- Carries the encoder's board and dust ring behind a servo motor's rear bracket, and turns 6° each way for fine phasing.
- Datum: the bracket's rear face; heights run rearward, angles anticlockwise from behind.
- Bracket: register 18 H7, 4 deep; M3 threads at radius 21.2 (30, 150, 270°). Its own screw heads, 5.5 across, stand at radius 28.2.
- Shaft: 8 mm up to 2 below the datum, then 6 mm. A 15 mm hub turns from height 4.5 upward.
- Code disc: rear face at 14.0. The chip under the board is 0.9 high and works 0.2 to 1 from the disc.
- Board: M2.5 screws (90, 210, 330°) and 2.5 m6 dowels (60, 247°), all at radius 21.2.
- Dust ring: 33.2 inside, 36 outside; M2.5 screws at radius 21.2 (0, 188°).
- Air at 100 °C; 10,000 a year.

What matters is the chip's gap. I aim for its middle, 0.6 mm, so the board sits at 14.0 + 0.6 + 0.9 = 15.5 mm. Five posts reach that height and are faced together, within 0.03 mm of the foot.

Posts, floor and slots come from one A380 die casting; foot and spigot are turned. The floor is 4 mm thick, 0.5 mm short of the hub. Its rim, about 49 mm across, clears the bracket's screw heads by about 1 mm at any trim.

Three curved slots on the M3 screws give the 6° each way. At the end of that travel the closest dowel post still clears a 5.5 mm screw head by 0.6 mm.

Dowel holes are reamed to 2.49 H6, so the m6 pins press in. Three posts are tapped M2.5, and two more M2.5 holes go through the floor. A 1 mm rim, 32.6 mm across, guides the dust ring on from inside with 0.3 mm to spare all round; the screws, in the ring's 2.9 mm holes, then keep it within 0.2 mm of the middle.

CAD program (build123d, mm):

```python
"""Encoder housing."""

import functools
import math
from build123d import *

STOCK = 0.5  # left on the castings where they are machined
M25, M3, M4, GLAND_THREAD, GLAND_PITCH = 2.5, 3, 4, 16, 1.5
PITCH = {M25: 0.45, M3: 0.5, M4: 0.7, GLAND_THREAD: GLAND_PITCH}
CLEAR = {M25: 2.9, M3: 3.4, M4: 4.5}
LEAD_IN = 0.4
SPIGOT_PLAY = 0.02
FRAME_END = 95.5
BRACKET_T = 4
REGISTER_D = 18
HOUSING_Z, HOUSING_D, HOUSING_T, HOUSING_SPIGOT, HOUSING_HOLE = FRAME_END + BRACKET_T, 48.4, 4, 2, 10
PHASE_R, PHASE_ANGLES, PHASE_SWING = 21.2, (30, 150, 270), 12  # the fine trim; the hub is set at any angle
POST_R, POST_ANGLES, POST_D, POST_THREAD = 21.2, (90, 210, 330), 5, 5.5
DOWEL_D = 2.5
DOWEL_DEPTH = 4
DOWEL_ANGLES = (60, 247)
DOWEL_FIT = 0.01  # the holes are reamed under size: only the press holds the m6 dowels
DUST_D = 36
DUST_WALL = 1.4
LUG_ANGLES = (0, 188)
DISC_Z = 112.5
DISC_T = 1
DISC_GAP, DETECTOR = 0.6, (5, 5, 0.9)  # the detector works from 0.2 to 1 off the disc, and to 0.2 off its track
DETECTOR_Z = DISC_Z + DISC_T + DISC_GAP
BOARD_Z = DETECTOR_Z + DETECTOR[2]


def polar(r, angle):
    return r * math.cos(math.radians(angle)), r * math.sin(math.radians(angle))


def ring_of(r, angles, z=0):
    return [(*polar(r, a), z) for a in angles]


def slope(length, angle):
    return length * math.tan(math.radians(angle))


def outline(points, plane=Plane.XY):
    """A polygon; a point's third number rounds that corner."""
    with BuildSketch() as sketch:
        Polygon(*[p[:2] for p in points], align=None)
        for radius in sorted({p[2] for p in points if len(p) > 2}):
            corners = [Vector(p[:2]) for p in points if p[2:] == (radius,)]
            fillet([v for v in sketch.vertices() if any((Vector(v) - c).length < 1e-6 for c in corners)], radius)
    face = sketch.face()
    return plane * (face if face.normal_at().Z > 0 else -face)


def section(points):
    """Half a section (radius, z), to be revolved about z."""
    return outline(points, Plane.XZ)


def taper(d0, d1, z0, z1):
    """A drafted boss or core pin."""
    return Solid.make_cone(d0 / 2, d1 / 2, z1 - z0, Plane.XY.offset(z0))


def blind_thread(d, depth, way=1):
    """A tapped hole from z = 0: the thread at its major diameter, then the tap drill and its point."""
    core, end = (d - PITCH[d]) / 2, depth + 3 * PITCH[d]
    points = [(0, 0), (d / 2, 0), (d / 2, depth), (core, depth), (core, end), (0.1, end + slope(core, 20)), (0, end + slope(core, 20))]
    return Solid.revolve(section([(r, way * z) for r, z in points]), 360, Axis.Z)


def dowel_hole():
    """A reamed hole down from z = 0, with its lead-in, then the drill and its point."""
    r, core, end = (DOWEL_D - DOWEL_FIT) / 2, DOWEL_D / 2 - 0.1, DOWEL_DEPTH + 1
    points = [(0, 0), (r + 0.3, 0), (r, 0.3), (r, DOWEL_DEPTH), (core, DOWEL_DEPTH), (core, end), (0.1, end + slope(core, 20)), (0, end + slope(core, 20))]
    return Solid.revolve(section([(x, -z) for x, z in points]), 360, Axis.Z)


def phasing_slot():
    """Narrowest at the top, where the screw's head bears."""
    with BuildPart() as slot:
        for z, width in ((-STOCK, CLEAR[M3] + 0.6), (HOUSING_T, CLEAR[M3])):
            with BuildSketch(Plane.XY.offset(z)):
                SlotArc(Edge.make_circle(PHASE_R, start_angle=-PHASE_SWING / 2, end_angle=PHASE_SWING / 2), width)
        loft()
    return slot.part


@functools.cache
def housing_casting():
    spigot, hole, rim, top = REGISTER_D / 2 + STOCK, HOUSING_HOLE / 2, DUST_D / 2 - DUST_WALL - 0.3, BOARD_Z - HOUSING_Z + STOCK
    with BuildPart() as casting:
        revolve(section([(hole, -HOUSING_SPIGOT), (spigot - 0.2, -HOUSING_SPIGOT), (spigot, -STOCK), (HOUSING_D / 2 + 0.3, -STOCK), (HOUSING_D / 2 + 0.1, HOUSING_T),
                         (rim, HOUSING_T), (rim - 0.15, HOUSING_T + 1), (rim - 1.6, HOUSING_T + 1), (rim - 1.8, HOUSING_T), (hole + 0.4, HOUSING_T)]), Axis.Z)
        with Locations(*ring_of(POST_R, POST_ANGLES + DOWEL_ANGLES)):
            add(taper(POST_D + 0.8, POST_D, HOUSING_T, top))
        with PolarLocations(0, len(PHASE_ANGLES), PHASE_ANGLES[0]):
            add(phasing_slot(), mode=Mode.SUBTRACT)
    return casting.part


spigot, top, c = (REGISTER_D - SPIGOT_PLAY) / 2, BOARD_Z - HOUSING_Z, LEAD_IN
with BuildPart() as housing:
    add(housing_casting())
    revolve(section([(spigot, 0), (HOUSING_D, 0), (HOUSING_D, -HOUSING_SPIGOT - 1), (spigot - c - 1, -HOUSING_SPIGOT - 1), (spigot, c - HOUSING_SPIGOT)]), Axis.Z, mode=Mode.SUBTRACT)
    split(bisect_by=Plane.XY.offset(top), keep=Keep.BOTTOM)
    with Locations(*ring_of(POST_R, POST_ANGLES, top)):
        add(blind_thread(M25, POST_THREAD, -1), mode=Mode.SUBTRACT)
    with Locations(*ring_of(POST_R, DOWEL_ANGLES, top)):
        add(dowel_hole(), mode=Mode.SUBTRACT)
    with Locations(*ring_of(POST_R, LUG_ANGLES, HOUSING_T)):
        Hole(M25 / 2)

result = housing.part
```
